At the nose of a folding knife's handle, a bright metal cover backs up the end of the blade's pivot and takes the knocks. It is soldered to a flat steel liner that has two pegs, 2.5 mm wide and 0.8 mm high; from the pivot, x toward the butt and y toward the spine, they stand at (1.5, 6.3) and (12, -2). The pivot is a 2.5 mm stainless pin whose end is peened here and must vanish in the surface. A sideways pry on the blade pulls that end inward with about 230 N. Behind it a wooden scale, 4.2 mm thick at its crown, begins on an arc of 20.85 mm radius about (-4, 2.2). A 0.15 mm seam of glue parts the two, and they must run flush. The knife lives in wet pockets. 20,000 are needed a year for this side, and the other side takes a mirrored one.

Stainless 304 resists the wet and matches the pivot, so the peened end can be polished out of sight. A crowned piece this small would waste time and bar if it were milled. At 20,000 of each hand I have it metal injection moulded, then drilled and polished.

The back is flat: it is the mould's parting, it stands on the furnace tray, and it solders to the liner. Two blind pits, 2.6 mm wide and 0.9 mm deep, take the pegs with 0.1 mm of room.

The pivot's hole is 2.5 mm and opens in a 30 degree taper to 3.3 mm at the surface. The taper is 1.5 mm deep, so 230 N shears the peened head at only about 20 MPa. The crown has a 45 mm radius and is highest over the pivot, at 4.2 mm. The edge is rounded at 2 mm for the hand, and the rear end follows the scale's arc at 20.7 mm, which leaves the 0.15 mm for glue.

CAD program (FreeCAD, mm):

```python
"""Near front bolster."""

import math

import FreeCAD as App
import Part
from FreeCAD import Vector

HANDLE = [(-10.5, 10.5, 9), (16.5, 11.5, 190), (64.5, 5.5, 130), (94, -4.5, 34), (110, -19.5, 15.5),
          (99, -44.5, 14.5), (79.5, -34, 25), (67.5, -17, 48), (34, -2.5, 72), (-5, -10, 9)]
FRONT_SEAM, FRONT_SEAM_R = (-4, 2.2), 20.7
COVER_T = 4.2
PEGS, PEG_D, PEG_H, PEG_PLAY = [(1.5, 6.3), (12, -2)], 2.5, 0.8, 0.1
RIDGE, RIDGE_R = (22, -103.5), 106  # the top of the crown runs along this circle, over the pivot
CROWN_R, EDGE_R = 45, 2
BLADE_PIVOT = (0, 0)
PIVOT_HEAD_D, PIVOT_TAPER = 3.3, 30  # the tapered seat that a pivot's end is peened into
PIN_D = 2.5


def outline(corners):
    """A wire from corners (x, y, radius)."""
    points = [Vector(x, y, 0) for x, y, _ in corners]
    arcs = []
    for i, (_, _, radius) in enumerate(corners):
        corner = points[i]
        back = (points[i - 1] - corner).normalize()
        ahead = (points[(i + 1) % len(points)] - corner).normalize()
        half = back.getAngle(ahead) / 2
        length = radius / math.tan(half)
        middle = (back + ahead).normalize() * (radius / math.sin(half) - radius)
        arcs.append((corner + back * length, corner + middle, corner + ahead * length))

    edges = []
    for i, (start, middle, end) in enumerate(arcs):
        edges.append(Part.LineSegment(arcs[i - 1][2], start).toShape())
        edges.append(Part.Arc(start, middle, end).toShape())
    return Part.Wire(edges)


def crown_z(point):
    """Thickness of a scale or bolster at a point."""
    return COVER_T - CROWN_R + math.sqrt(CROWN_R**2 - (math.dist(point, RIDGE) - RIDGE_R) ** 2)


def head_cone(point, d, head_d, angle):
    """The seat of a head in the sloping crown, carried on above it."""
    slope = math.tan(math.radians(angle / 2))
    depth = (head_d - d) / 2 / slope
    return Part.makeCone(
        d / 2, head_d / 2 + slope / 2, depth + 0.5, Vector(*point, crown_z(point) - depth)
    )


def cover():
    """One side of the handle, crowned and rounded as a whole, so that wood and steel run flush."""
    crown = Part.makeTorus(RIDGE_R, CROWN_R, Vector(*RIDGE, COVER_T - CROWN_R))
    handle = Part.Face(outline(HANDLE)).extrude(Vector(0, 0, 2 * COVER_T))
    body = crown.common(handle)
    edges = [e for f in body.Faces if isinstance(f.Surface, Part.Toroid) for e in f.Edges]
    return body.makeFillet(EDGE_R, edges)


# turned so that the cylinder's own seam edge stays off the bolster
front = Part.makeCylinder(FRONT_SEAM_R, 2 * COVER_T, Vector(*FRONT_SEAM, 0)).rotated(
    Vector(*FRONT_SEAM, 0), Vector(0, 0, 1), 180
)
pegs = [Part.makeCylinder((PEG_D + PEG_PLAY) / 2, PEG_H + PEG_PLAY, Vector(*p, 0)) for p in PEGS]
bore = Part.makeCylinder(PIN_D / 2, 2 * COVER_T, Vector(*BLADE_PIVOT, 0))

result = (
    cover()
    .common(front)
    .cut(pegs)
    .cut(bore)
    .cut(head_cone(BLADE_PIVOT, PIN_D, PIVOT_HEAD_D, PIVOT_TAPER))
)
Part.show(result)
```
